This is the rear bar of a toy boxer's left arm linkage, and the piece through which the waist drives the punch. Origin on the root pin's axis; x toward the end pin, y rearward, z along the pins, zero at the upper arm's centreline, in mm.

1. Root: 2.0 steel journal, free between z −2.85 and −5.6.
2. End: 1.5 steel pin at x 18.76, free between z −1.65 and −3.55. The lower face is a boss 3.3 across, on the forearm's floor at z −4.75.
3. The fixed shoulder's underside, z −2.85, lies over the root and, at full swing, about the first 6 mm of the link. The upper arm, 5.6 across, swings alongside, no lower than z −2.85.
4. The drive is a flat vertical acetal face pushing forward from behind. Timing needs a contact of 1.0 radius centred at (5.6, 1.0, −7.7). The pins lean 56° from vertical and the link turns 80° during a push of up to 1.1 N.
5. It runs dry.
6. 200,000 a year.

The driving face stays upright while this piece turns 80° about a leaning pin, so an edge or flat would dig in. I give the contact a ball end of 1 mm radius on a round post, and mould the whole link in acetal, which slides dry on both steel pins. On the drive it falls short: that is acetal too, and the two run dry on each other wear and squeak far more than acetal on steel. Before it is made, the link must change to PA6, which slides dry on acetal and on steel.

The push acts 3.1 mm below the bar: 1.1 × 3.1 = 3.4 N·mm, or about 4 MPa in a 2 mm post. A triangular fin 1.4 mm thick joins the post's front and backs it against the push.

The bar is 2.4 × 1.6 mm and runs at z −4.6 to −3.0, between the shoulder's underside and the forearm's floor. Near its end it steps up 1.2 mm to sit over the boss there, with 0.15 mm free above and below. The root eye is longer, 2.5 mm, to resist tilting. Bores are 0.2 mm over their pins and have lead-ins.

The part in OpenSCAD (millimetres):

```openscad
/* Left link. */

$fn = 96;
eps = 0.01;

LEAST_DRAFT = tan(0.6);
PLAY = 0.2;     // running fits, on the diameter
LEAD_IN = 0.3;  // chamfer at the mouth of a bore
PIN = 1.5;
REST = -25;
FIN = [[4.9, -4], [6, -7.8], [7.1, -8.4], [8.9, -6.6], [12.8, -4]];
UPPER_ARM = 18;
LINK_ROOT = [1.0, 4.2];  // from the shoulder
LINK_END = [0.8, 6.2];   // from the elbow
LINK_Z = [-4.6, -3.0];
LINK_W = 2.4;
LINK_EYES = [4.0, 3.4];
LINK_EYE_Z = -5.5;
FIN_T = 1.4;
// the link's end steps up over the boss that seats its pin in the forearm's floor
LINK_END_Z = [-3.4, -1.8];
LINK_RELIEF = 1.9;
LINK_RAMP = [4.2, 3.0];
// the round tip behind the fin, which rides on the drive's flat face
POST = [5.6, 1, -7.7];
POST_R = 1.0;
JOURNAL = 2.0;

elbow = UPPER_ARM * [cos(-REST), sin(-REST)];
length = norm(elbow + LINK_END - LINK_ROOT);
low = LINK_END_Z[0];
high = LINK_END_Z[1];
step = length - LINK_RELIEF;
foot = length - LINK_RAMP[0];
crest = length - LINK_RAMP[1];

// A round hole going up from its mouth at the origin, with a lead-in.
module bore(depth, d, lead = LEAD_IN) {
    rotate_extrude()
        polygon([
            [0, -eps],
            [d / 2 + lead + eps, -eps],
            [d / 2, lead],
            [d / 2, depth + eps],
            [0, depth + eps]
        ]);
}

// A round-tipped post, growing by its draft toward its top.
module post(r, h) {
    rotate_extrude()
        polygon(concat(
            [for (a = [-90 : 3.75 : 0]) r * [cos(a), sin(a)]],
            [[r + LEAST_DRAFT * h, h], [0, h]]
        ));
}

module bar() {
    rotate([90, 0, 0])
        linear_extrude(LINK_W, center = true)
            polygon([
                [0, LINK_Z[0]], [step, LINK_Z[0]], [step, low], [length, low],
                [length, high], [crest, high], [foot, LINK_Z[1]], [0, LINK_Z[1]]
            ]);
}

module fin() {
    translate([0, FIN_T - LINK_W / 2, 0])
        rotate([90, 0, 0])
            linear_extrude(FIN_T)
                polygon(FIN);
}

difference() {
    union() {
        bar();
        translate([0, 0, LINK_EYE_Z])
            cylinder(d = LINK_EYES[0], h = LINK_Z[1] - LINK_EYE_Z);
        translate([length, 0, low])
            cylinder(d = LINK_EYES[1], h = high - low);
        fin();
        translate(POST)
            post(POST_R, LINK_Z[1] - POST[2]);
    }
    translate([0, 0, LINK_EYE_Z])
        bore(-LINK_EYE_Z, JOURNAL + PLAY, 0.15);
    translate([length, 0, high])
        mirror([0, 0, 1])
            bore(high - low, PIN + PLAY);
}
```
